A holding brake squeezes a friction disc between a moving armature and a fixed counter-face. This part is the counter-face.

- The disc's lining rubs between 47 and 60 mm diameter and is pressed on with 273 N. It needs a flat, smooth face.
- Support: three round posts, 6 mm across, equally spaced on a circle of 67 mm, each with an M3 screw down its middle.
- A splined hub, 32 mm over its tips, turns in the middle and reaches into the part.
- The housing round it is 76.8 mm in the bore.
- Behind the face that rests on the posts, 5 mm are free before the next part, a bearing's hub 42 mm across. At the screws, outside that hub, 11 mm are free.
- Braking torque is 5.1 N m, half of it on this face.
- 10,000 a year, one to each motor.

A flat ring with three holes answers all of this. It is blanked from 4 mm strip of mild steel, drilled in a jig and ground on both faces to 3.8 mm. Grinding gives the lining its running face and takes out the bow that blanking leaves. The thickness keeps 1.2 mm free between the plate and the bearing's hub. The screws' heads, 3 mm high, stand outside the hub and have 4.2 mm to spare.

The outside is 74.6 mm, about 1 mm clear of the housing all round, and leaves 2.1 mm of steel outside the screw holes. The bore of 33 mm clears the turning hub by 0.5 mm and stays well inside the lining's inner edge at 47 mm, so the whole band is backed by steel.

The holes are 3.4 mm for the M3 screws. Half the torque, 2.55 N m at 33.5 mm radius, is only about 25 N at each post, and the clamped joint carries it by friction. Both faces are alike, so the plate can't be fitted the wrong way round.

CAD program (CadQuery, mm):

```python
"""Brake plate."""

import cadquery as cq

PLATE_T = 3.8
PLATE_D = 74.6
PLATE_BORE = 33
SPACER_CIRCLE = 67
COVER_HOLE = 3.4

result = (
    cq.Workplane("XY")
    .circle(PLATE_D / 2)
    .circle(PLATE_BORE / 2)
    .extrude(PLATE_T)
    .faces(">Z")
    .workplane(origin=(0, 0, PLATE_T))
    .polarArray(SPACER_CIRCLE / 2, 0, 360, 3)
    .hole(COVER_HOLE)
)
```
